- The rear wall of a vacuum oven's square chamber. Two gas lines enter through it.
- All positions are from the chamber's axis.
- It closes a stainless tube that is 262 mm square outside, with corners of R 14, and 254 mm square inside.
- Two pipe stubs are set in from behind, 100 mm above and 100 mm below the axis. Each has a spigot of 11.8 mm and a shoulder of 20 mm.
- An M5 earth stud stands on the outside, on the axis.
- Full vacuum presses it inward with 0.101 MPa. Forgotten nitrogen can press outward with 0.02 MPa.
- It runs at up to 200 °C, and a limiter opens at 250 °C. Samples' vapours and alcohol reach the inside.
- With the pump off, the whole oven may lose 20 mbar in 24 hours.
- Production: 800 a year.

Vacuum puts 0.101 × 254² = 6.5 kN on this wall, and every joint in it must stay tight. A flat plate of stainless steel 304, laser cut and passivated, welds to tube and stubs and resists vapours and alcohol.

I make it 5 mm thick. Held at its edges, it sees 0.31 × 0.101 × 254² / 5² = 81 MPa. At 4 mm it would be 126 MPa, close to the steel's yield of about 145 MPa at 200 °C. The extra millimetre costs half a kilogram and saves welding ribs on.

The plate is as large as the tube's outside, 262 mm square with the same 14 mm corners. So it lies on the ends of the walls, and the atmosphere presses it onto them instead of pulling at the weld.

Two 12 mm holes give the spigots 0.1 mm all round, close enough to weld. The earth stud is welded on, so it needs no hole that could leak.

The part in FreeCAD (millimetres):

```python
"""Chamber back."""

import FreeCAD as App
import Part
from FreeCAD import Vector

SIDES = (-1, 1)
CHAMBER = 254
CHAMBER_R = 10
WALL = 4
BACK_T = 5
SHELL = CHAMBER / 2 + WALL
PORT_AT = 100
PORT_SPIGOT = 12


def chamber_square(half, thickness):
    """A square whose corners are concentric with the chamber's."""
    plate = Part.makeBox(2 * half, 2 * half, thickness, Vector(-half, -half, 0))
    corners = [e for e in plate.Edges if abs(e.Vertexes[0].Z - e.Vertexes[1].Z) > thickness / 2]
    return plate.makeFillet(half - CHAMBER / 2 + CHAMBER_R, corners)


part = chamber_square(SHELL, BACK_T)
for s in SIDES:
    part = part.cut(Part.makeCylinder(PORT_SPIGOT / 2, BACK_T + 2, Vector(0, s * PORT_AT, -1)))

result = part
Part.show(result)
```
